Cover of a gate valve: it closes the body, houses the raised gate and carries the stem's lower bearing. Heights are from the joint with the body; x runs along the pipe.

- Body's top: 99 × 134 mm, long side across the pipe, with a gasket loop 69 × 124 mm; M10 threads at x ±32, y ±53, to be engaged 15 mm.
- The open gate rises into it: a disc of 47 mm radius, 46 mm thick and centred 27 mm below the joint, reaches height 20; a head 44 × 51 mm reaches 66.
- Top face at 78. A flanged bush, 28 mm seat, enters from above; its 34.5 × 4 mm flange stands 2 mm proud. A 2.5 mm O-ring, 37 mm inside, lies round the flange.
- Two M10 screws at y ±38 reach 15.5 mm into the top.
- 24 bar test, 15 kN stem thrust up or down, 63 Nm.
- Water to 120 °C; outdoors.
- 3,000 a year.

The cover must hold pressure over a large opening, so it is an arch rather than a flat lid: a dome of 51 mm outer radius with nominal 6 mm walls. One place comes to 5.9 mm. It is ductile iron, sand cast upright round a core, then epoxy coated.

The inside follows the gate. Above the dome's room a pocket takes the head with 1.5 mm of play all round and ends at height 66. That roof is also the gate's last stop.

The 12 mm of iron left above it holds the bush: a step 42.5 mm across and 2 mm deep for flange and O-ring, then 10 mm of 28 mm seat. Both are cut in one holding, so they run true.

Four bosses, counterbored 12 mm deep, sink the screw heads and leave 10 mm beneath them, so a 25 mm screw engages 15 mm. Two lugs on the neck carry the top threads, 20 mm deep. A rib runs over the dome.

CAD program (FreeCAD, mm):

```python
"""Bonnet."""

import FreeCAD as App
import Part
from FreeCAD import Vector
from math import acos, asin, cos, pi, radians, sin, sqrt, tan

DRAFT, CAST_R, EDGE_R, WALL = 2, 3, 2, 6
LENGTH = 180
JOINT_Z = 111
JOINT_PLAN = (99, 89, 134, 14)
SCREW_X, SCREW_Y = 32, 53
STROKE = 84
HEAD_W, HEAD_END, HEAD_Y, HEAD_TOP, HEAD_R, HEAD_PLAY = 44, 28, 11.5, 93, 4, 1.5
PLATE_T, PLATE_R, BOSS_D, BOSS_H, BONNET_H = 9, 1.5, 26, 22, 78
DOME_PLAN, DOME_Z = (63, 55, 102, 19), 5
RIB_W, RIB_H, RIB_R, RIB_DRAFT = 14, 7, 6, 15
NECK_D, NECK_L, NOSE_R, NECK_BLEND, BOSS_BLEND = 60, 80, 6, 4, 2.5
LUG_D, LUG_H, LUG_CONE, TOP_SCREW_Y, GUSSET_W, GUSSET_Y, GUSSET_Z = 24, 5, 34, 38, 11, 43.5, 40
MOUTH_FLARE = 10
CEILING = HEAD_TOP + STROKE - JOINT_Z
SEAL_D = 42.5
SEAL_H = 2
BUSH_D = 28
LEAD_IN, LEAD_IN_ANGLE = 0.5, 30
LEAD_IN_L = LEAD_IN / tan(radians(LEAD_IN_ANGLE))
SCREW_D = 10
SCREW_PITCH = 1.5
CLEAR_D = 11
SINK_D = 18
BONNET_SINK = 12
TAP_DEPTH = 20
TAP_DRILL_DEPTH = 23
BONNET_SCREWS = [(sx * SCREW_X, sy * SCREW_Y) for sx, sy in ((1, 1), (-1, 1), (-1, -1), (1, -1))]
TOP_SCREWS = [(0, TOP_SCREW_Y), (0, -TOP_SCREW_Y)]


def flat_wire(*runs):
    """A wire at z = 0 of lines through two points and arcs through three."""
    edges = []
    for run in runs:
        points = [Vector(x, y, 0) for x, y in run]
        curve = Part.Arc(*points) if len(points) == 3 else Part.LineSegment(*points)
        edges.append(curve.toShape())
    return Part.Wire(edges)


def barrel(middle, end, length, corner, grow=0):
    """A plan with flat ends and bowed sides, offset outwards by grow."""
    bow = (middle - end) / 2
    side_r = (length ** 2 / 4 + bow ** 2) / (2 * bow)
    # centre of the corner arc, and the angle where it meets the side
    y = length / 2 - corner
    x = middle / 2 - side_r + sqrt((side_r - corner) ** 2 - y ** 2)
    turn = asin(y / (side_r - corner))
    half = (turn + pi / 2) / 2

    r = corner + grow
    side = middle / 2 + grow
    top = y + r
    ax, ay = x + r * cos(turn), y + r * sin(turn)
    mx, my = x + r * cos(half), y + r * sin(half)
    return flat_wire(
        [(ax, -ay), (side, 0), (ax, ay)],
        [(ax, ay), (mx, my), (x, top)],
        [(x, top), (-x, top)],
        [(-x, top), (-mx, my), (-ax, ay)],
        [(-ax, ay), (-side, 0), (-ax, -ay)],
        [(-ax, -ay), (-mx, -my), (-x, -top)],
        [(-x, -top), (x, -top)],
        [(x, -top), (mx, -my), (ax, -ay)],
    )


def lozenge(middle, end, reach, grow=0):
    """A plan round a middle circle and two end circles at y = +-reach, offset outwards by grow."""
    turn = acos((middle - end) / 2 / reach)
    x, y = sin(turn) / 2, cos(turn) / 2
    middle, end = middle + 2 * grow, end + 2 * grow
    mx, my = middle * x, middle * y
    ex, ey = end * x, reach + end * y
    tip = reach + end / 2
    return flat_wire(
        [(mx, -my), (middle / 2, 0), (mx, my)],
        [(mx, my), (ex, ey)],
        [(ex, ey), (0, tip), (-ex, ey)],
        [(-ex, ey), (-mx, my)],
        [(-mx, my), (-middle / 2, 0), (-mx, -my)],
        [(-mx, -my), (-ex, -ey)],
        [(-ex, -ey), (0, -tip), (ex, -ey)],
        [(ex, -ey), (mx, -my)],
    )


def skirt(plan, sizes, top, drop, angle):
    """The plan at height top, run down by drop and widening by angle."""
    rim = plan(*sizes)
    foot = plan(*sizes, grow=drop * tan(radians(angle)))
    return Part.makeLoft([
        rim.translated(Vector(0, 0, top)),
        foot.translated(Vector(0, 0, top - drop)),
    ], True, True)


def arch(face):
    """The face turned about x into an arch that stands on z = DOME_Z."""
    return face.revolve(Vector(0, 0, 0), Vector(1, 0, 0), 180).translated(Vector(0, 0, DOME_Z))


def dome(plan):
    """The plan turned about x into an arch that stands on z = DOME_Z."""
    length = plan[2]
    lower = Part.makePlane(length, length, Vector(-length / 2, -length, 0))
    half = Part.Face(barrel(*plan)).cut(lower).Faces[0]
    return arch(half)


def new_edges(body, *parts):
    """The edges of the body that none of its parts had."""
    old = Part.makeCompound([e for part in parts for e in part.Edges if not e.Degenerated])
    found = []
    for e in body.Edges:
        if e.Degenerated:
            continue
        middle = e.valueAt(e.getParameterByLength(e.Length / 2))
        if Part.Vertex(middle).distToShape(old)[0] > 1e-3:
            found.append(e)
    return found


def blend(form, part, radius):
    """The form with the part joined on, and a fillet where they meet."""
    joined = form.fuse(part).removeSplitter()
    seams = [e for e in new_edges(joined, form, part) if e.BoundBox.ZMax > DOME_Z + 1]
    return joined.makeFillet(radius, seams)


def bonnet_form():
    """The bonnet's outside, solid."""
    crest = DOME_PLAN[2] / 2 + RIB_H
    low = crest - 2 * RIB_H
    foot = RIB_W / 2 + 2 * RIB_H * tan(radians(RIB_DRAFT))
    slope = radians(RIB_DRAFT)
    half = (slope + pi / 2) / 2
    x, y = RIB_W / 2 - RIB_R * tan(pi / 2 - half), crest - RIB_R
    ax, ay = x + RIB_R * cos(slope), y + RIB_R * sin(slope)
    mx, my = x + RIB_R * cos(half), y + RIB_R * sin(half)
    section = flat_wire(
        [(foot, low), (ax, ay)],
        [(ax, ay), (mx, my), (x, crest)],
        [(x, crest), (-x, crest)],
        [(-x, crest), (-mx, my), (-ax, ay)],
        [(-ax, ay), (-foot, low)],
        [(-foot, low), (foot, low)],
    )
    rib = arch(Part.Face(section))

    neck = skirt(lozenge, (NECK_D, 2 * NOSE_R, NECK_L / 2 - NOSE_R), BONNET_H, BONNET_H - BOSS_H, 1)

    boss_l = BOSS_H - PLATE_T / 2
    boss_foot = BOSS_D / 2 + boss_l * tan(radians(DRAFT))
    boss = Part.makeCone(boss_foot, BOSS_D / 2, boss_l, Vector(0, 0, PLATE_T / 2))
    boss = boss.makeFillet(EDGE_R, [e for e in boss.Edges if e.BoundBox.ZMin > BOSS_H - 1])
    bosses = Part.makeCompound([boss.translated(Vector(x, y, 0)) for x, y in BONNET_SCREWS])

    plate = Part.makeBox(LENGTH, LENGTH, PLATE_T, Vector(-LENGTH / 2, -LENGTH / 2, 0))
    outline = skirt(barrel, JOINT_PLAN, 0, -BONNET_H, DRAFT)

    gusset = Part.Face(Part.makePolygon([
        Vector(-GUSSET_W / 2, NECK_D / 2, GUSSET_Z),
        Vector(-GUSSET_W / 2, GUSSET_Y, GUSSET_Z),
        Vector(-GUSSET_W / 2, TOP_SCREW_Y + LUG_D / 2 + 1.5, BONNET_H),
        Vector(-GUSSET_W / 2, NECK_D / 2, BONNET_H),
        Vector(-GUSSET_W / 2, NECK_D / 2, GUSSET_Z),
    ])).extrude(Vector(GUSSET_W, 0, 0))
    slab = Part.makeBox(
        2 * LUG_D, 2 * LUG_D, LUG_H, Vector(-LUG_D, TOP_SCREW_Y - LUG_D, BONNET_H - LUG_H)
    )
    lug = gusset.fuse(slab).removeSplitter().common(
        Part.makeCylinder(LUG_D / 2, 2 * BONNET_H, Vector(0, TOP_SCREW_Y, 0))
    )
    lug = lug.fuse(Part.makeCone(
        SCREW_D / 2, LUG_D / 2, LUG_CONE, Vector(0, TOP_SCREW_Y, BONNET_H - LUG_H - LUG_CONE)
    )).removeSplitter()
    other_lug = lug.rotated(Vector(0, 0, 0), Vector(0, 0, 1), 180)
    lugs = Part.makeCompound(lug.Solids + other_lug.Solids)

    form = blend(dome(DOME_PLAN), rib, CAST_R)
    form = blend(form, neck, NECK_BLEND)
    form = blend(form, bosses, BOSS_BLEND)
    form = blend(form, plate, EDGE_R)

    trimmed = form.common(outline).removeSplitter()
    rim = [e for e in new_edges(trimmed, form, outline) if e.BoundBox.ZMin > PLATE_T - 1]
    form = trimmed.makeFillet(PLATE_R, rim)

    joined = form.fuse(lugs).removeSplitter()
    seams = [e for e in new_edges(joined, form, lugs) if e.BoundBox.ZMin < BONNET_H - 1]
    return joined.makeFillet(EDGE_R, seams)


def head_plan(wider):
    return lozenge(HEAD_W + wider, HEAD_END + wider, HEAD_Y)


def bonnet_room(past):
    """The room that takes the open wedge, running out of the joint face by past."""
    plan = (*(size - 2 * WALL for size in DOME_PLAN[:3]), DOME_PLAN[3] - WALL)
    pocket = Part.Face(head_plan(2 * HEAD_PLAY)).extrude(Vector(0, 0, CEILING))
    pocket = pocket.makeFillet(
        HEAD_R + HEAD_PLAY, [e for e in pocket.Edges if e.BoundBox.ZMin > CEILING - 1]
    )
    mouth = skirt(barrel, plan, DOME_Z, DOME_Z + past, MOUTH_FLARE)
    return dome(plan).fuse(mouth).fuse(pocket)


def bore(x, y, top, diameter, depth):
    """A round cutter that goes down from z = top."""
    return Part.makeCylinder(diameter / 2, depth, Vector(x, y, top - depth))


lead_in = Part.makeCone(
    BUSH_D / 2, BUSH_D / 2 + LEAD_IN, LEAD_IN_L, Vector(0, 0, BONNET_H - SEAL_H - LEAD_IN_L)
)

cutters = [bonnet_room(1)]
for x, y in BONNET_SCREWS:
    cutters.append(bore(x, y, BOSS_H, CLEAR_D, BOSS_H + 1))
    cutters.append(bore(x, y, BOSS_H, SINK_D, BONNET_SINK))
cutters.append(bore(0, 0, BONNET_H, BUSH_D, BONNET_H + 1))
cutters.append(bore(0, 0, BONNET_H, SEAL_D, SEAL_H))
for x, y in TOP_SCREWS:
    cutters.append(bore(x, y, BONNET_H, SCREW_D, TAP_DEPTH))
    cutters.append(bore(x, y, BONNET_H, SCREW_D - SCREW_PITCH, TAP_DRILL_DEPTH))
cutters.append(lead_in)

bonnet = bonnet_form()
for cutter in cutters:
    bonnet = bonnet.cut(cutter)

result = bonnet
Part.show(result)
```
